The hub joins a solenoid's plunger to three fingers and rides up and down with it over 30 mm.

Datum: the claw's axis and the height of the finger pivots. Those pivots are 3 mm rivets, 12 mm out, 120° apart, level and tangential. Each finger arm is 3.04 mm thick, with an end of 4.6 mm radius round its pivot, and swings from 32° above level to 11° below.

A steel stop plate, 1.52 mm thick, lies on your top face at 8.3 mm. It must not turn or shift. The plunger's shoulder presses on it from above, and its spigot, 7.95 mm round with flats 7.0 mm across, comes through by 5.5 mm. The spigot is tapped M5 from below. The plunger can't be gripped elsewhere while the screw is tightened.

The pull is 23 N in all. Stay within 10 mm below the pivots, since toys come up there. 6,000 a year, bright.

Slots, a flatted socket and locating pips would take several milling set-ups. In a zinc die casting they come free, and only the three pivot holes are drilled, in an indexing jig. Chrome follows.

Three forks, 10.6 mm wide, reach 15.5 mm from the axis. Their slots are 3.4 mm wide and open at top and bottom, so the arms can swing and the die can draw. It parts at pivot height with 1° of draft each way. That leaves cheeks of 3.6 mm beside each arm.

The socket has flats 7.15 mm apart, which hold the plunger while its screw is turned. It is 6 mm deep for 5.5 mm of spigot, so the screw clamps the shoulder on the stop plate and not the spigot on the socket's floor. A 5.4 mm hole and a countersink take an M5 screw flush from below, with 5.5 mm of zinc between. Three 2.2 mm pips locate the plate. The hub is 14 mm high.

The part in CadQuery (millimetres):

```python
"""Hub. Its origin is on the claw's axis at the finger pivots' height; the constants named _Z count from the solenoid housing's lower rim."""

import math
import cadquery as cq

FINGER_ANGLES = (90, 210, 330)
RIVET_HOLE = 3.1
LINK_LENGTH = 60
LINK_LEAN = 14.5
ARM_LENGTH = 39  # hub pivot to knee pivot
LUG_R, LUG_Z = 30, 37.5  # upper pivot of the link that runs down to the finger's knee
ROOT_R = 12  # hub pivot
KNEE_R = LUG_R + LINK_LENGTH * math.sin(math.radians(LINK_LEAN))
KNEE_Z = LUG_Z - LINK_LENGTH * math.cos(math.radians(LINK_LEAN))
ROOT_Z = KNEE_Z - math.sqrt(ARM_LENGTH**2 - (KNEE_R - ROOT_R) ** 2)
EDGE = 0.3  # chamfer at the socket's mouth and the rivet holes
LEAD_IN = 0.5  # chamfer where a piece is pressed or slid in
FINE_EDGE = 0.2
DRAFT, CORE_DRAFT = 1, 1.8  # degrees: outside, slots and socket; screw hole
HUB_Z, HUB_H = -47, 14
HUB_TOP_Z = HUB_Z + HUB_H
HUB_R, FORK_W, FORK_ROOT_R, FORK_BLEND, FORK_CORNER = 15.5, 10.6, 8.2, 4, 0.8
SLOT_W, SLOT_R = 3.4, 6.2
HUB_SOCKET_D, HUB_SOCKET_FLATS, HUB_SOCKET_DEPTH, HUB_HOLE = 8.1, 7.15, 6, 5.4  # the flats hold the plunger against its screw
PIP_AT = (11, 3.5)
PIP_D = 2.2
PIP_H = 1.4
HUB_SCREW_D = 5
HUB_SCREW_HEAD_H = 2.7
COUNTERSINK_D = 9.6


def turned(point, angle):
    """A plan point, turned about Z."""
    x, y = point
    c, s = math.cos(math.radians(angle)), math.sin(math.radians(angle))
    return (x * c - y * s, x * s + y * c)


def section(*points):
    """A half section from (radius, height) corners, to be revolved about Z."""
    return cq.Workplane("XZ").polyline(points).close()


def pivot_holes(r, width):
    """Planes on three lugs or forks of that width, on the side where their rivets enter."""
    turns = [a - FINGER_ANGLES[0] for a in FINGER_ANGLES]
    return [
        cq.Plane(origin=(*turned((r, -width / 2), a), 0), xDir=(0, 0, 1), normal=(*turned((0, -1), a), 0))
        for a in turns
    ]


def double_d(d, flats, z):
    """A circle with two flats, at that height."""
    y = flats / 2
    x = math.sqrt((d / 2) ** 2 - y**2)
    return (
        cq.Workplane("XY", origin=(0, 0, z))
        .moveTo(x, -y)
        .threePointArc((d / 2, 0), (x, y))
        .lineTo(-x, y)
        .threePointArc((-d / 2, 0), (-x, -y))
        .close()
        .val()
    )


def rise(length, angle):
    return length * math.tan(math.radians(angle))


def hub_plan(z):
    """The hub's outline at that height, drawn in by the draft from the parting at z = 0."""
    inset = rise(abs(z), DRAFT)
    root = FORK_ROOT_R - rise(inset, 15)
    end, side = HUB_R - inset, FORK_W / 2 - inset
    slot_end, slot_side = SLOT_R - inset, SLOT_W / 2 + inset
    fork = (
        (root, -side), (end, -side), (end, -slot_side), (slot_end, -slot_side),
        (slot_end, slot_side), (end, slot_side), (end, side), (root, side),
    )
    points = [(*turned(p, a - FINGER_ANGLES[0]), z) for a in FINGER_ANGLES for p in fork]
    plan = cq.Face.makeFromWires(cq.Wire.makePolygon(points, close=True))
    for inner, outer, rounding in (
        (0, FORK_ROOT_R, FORK_CORNER + inset),  # slot ends
        (FORK_ROOT_R, ROOT_R, FORK_BLEND + inset),  # between the forks
        (ROOT_R, 2 * HUB_R, FORK_CORNER - inset),  # fork ends
    ):
        corners = [v for v in plan.Vertices() if inner < math.hypot(v.X, v.Y) < outer]
        plan = plan.fillet2D(rounding, corners)
    return plan.outerWire()


PIPS = [turned(PIP_AT, a - FINGER_ANGLES[0]) for a in FINGER_ANGLES]


def hub_body():
    """The hub as cast; the die parts at the pivots' height, z = 0."""
    top, bottom = HUB_TOP_Z - ROOT_Z, HUB_Z - ROOT_Z
    floor, head, hole = top - HUB_SOCKET_DEPTH, COUNTERSINK_D / 2, HUB_HOLE / 2
    seat = bottom + HUB_SCREW_HEAD_H - (HUB_HOLE - HUB_SCREW_D) / 2  # where the countersink meets the hole
    body = cq.Workplane(obj=cq.Solid.makeLoft([hub_plan(z) for z in (bottom, 0, top)], True))

    # screw hole and countersink
    body = body.cut(
        section(
            (0, bottom), (head + EDGE / 3, bottom), (head, seat - head + hole), (hole, seat),
            (hole + rise(floor - seat, CORE_DRAFT), floor), (0, floor),
        ).revolve(360, (0, 0), (0, 1))
    )

    # socket for the plunger
    wider = 2 * rise(HUB_SOCKET_DEPTH - LEAD_IN, DRAFT)
    socket = cq.Solid.makeLoft(
        [
            double_d(HUB_SOCKET_D + more, HUB_SOCKET_FLATS + more, z)
            for more, z in ((0, floor), (wider, top - LEAD_IN), (wider + 2 * EDGE, top))
        ],
        True,
    )
    body = body.cut(cq.Workplane(obj=socket))

    for x, y in PIPS:
        pip = cq.Solid.makeCone(PIP_D / 2, PIP_D / 2 - FINE_EDGE, PIP_H, pnt=cq.Vector(x, y, top))
        body = body.union(cq.Workplane(obj=pip))
    return body


hub = hub_body()
for plane in pivot_holes(ROOT_R, FORK_W):
    hub = hub.copyWorkplane(cq.Workplane(plane)).cskHole(RIVET_HOLE, RIVET_HOLE + 2 * EDGE, 90, depth=FORK_W + 1)

result = hub
```
